When a building's wiring is shorted, a generator's own voltage collapses. A small magnet machine on the shaft's end therefore feeds the voltage regulator. Design its stationary core.

- The rotor is a magnet ring of 120 mm outside diameter and 25 mm length, with twelve poles and a remanence of 0.68 T. It turns at 1,800 rpm.
- The winding has eighteen coils in three phases, one round each tooth, with 72 turns of 0.8 mm wire each. It gives 180 V.
- The core sits in a 190 mm bore of an iron bracket, against a shoulder.
- The coil ends may reach out to 174 mm diameter.
- The wire must be insulated from the core.
- Needed: 500 a year, one per generator.

Twelve poles at 1,800 rpm reverse the flux at 180 Hz, so a solid core would heat up. This one is a stack of stamped 0.5 mm electrical steel, 25 long like the magnet and welded together.

- **Bore 122:** 1 of air all round the magnet.
- **Eighteen slots, 9 x 18:** each takes the sides of two coils, 144 wires. As squares they fill 144 x 0.8² = 92 of 162 mm², which leaves room for insulation and winding.
- **Mouths 3 wide:** the 0.8 wire passes easily, and the tooth tips, 3 thick, keep the coils in.
- **Teeth 13 wide at the narrowest:** each gathers flux from 21 of the bore. Even at the magnet's full 0.68 T that makes only 0.68 x 21 / 13 = 1.1 T.
- **Outside 190.12:** ground after stacking, for a press fit with 0.12 of interference.

Epoxy covers the slots before winding, and both end faces with their slot edges out to 174 diameter, since every turn crosses these too.

The part in CadQuery (millimetres):

```python
"""Pilot stator."""

import cadquery as cq

STACK_SHRINK = 0.12
PMG = (836, 861)
PMG_OD = 190
PMG_BORE = 122
PMG_SLOTS = (18, 9, 64, 82)

stock = 0
outer = PMG_OD + STACK_SHRINK + stock
bore = PMG_BORE
length = PMG[1] - PMG[0]
slots = PMG_SLOTS
mouth = (3, PMG_BORE / 2)

count, width, r0, r1 = slots

ring = (
    cq.Workplane("XY")
    .circle(outer / 2)
    .circle(bore / 2)
    .extrude(length / 2, both=True)
)
slot_cuts = (
    cq.Workplane("XY")
    .polarArray((r0 + r1) / 2, 0, 360, count)
    .rect(r1 - r0, width)
    .extrude(length / 2, both=True)
)
mouth_cuts = (
    cq.Workplane("XY")
    .polarArray(mouth[1], 0, 360, count)
    .rect(12, mouth[0])
    .extrude(length / 2, both=True)
)

result = ring.cut(slot_cuts).cut(mouth_cuts)
```
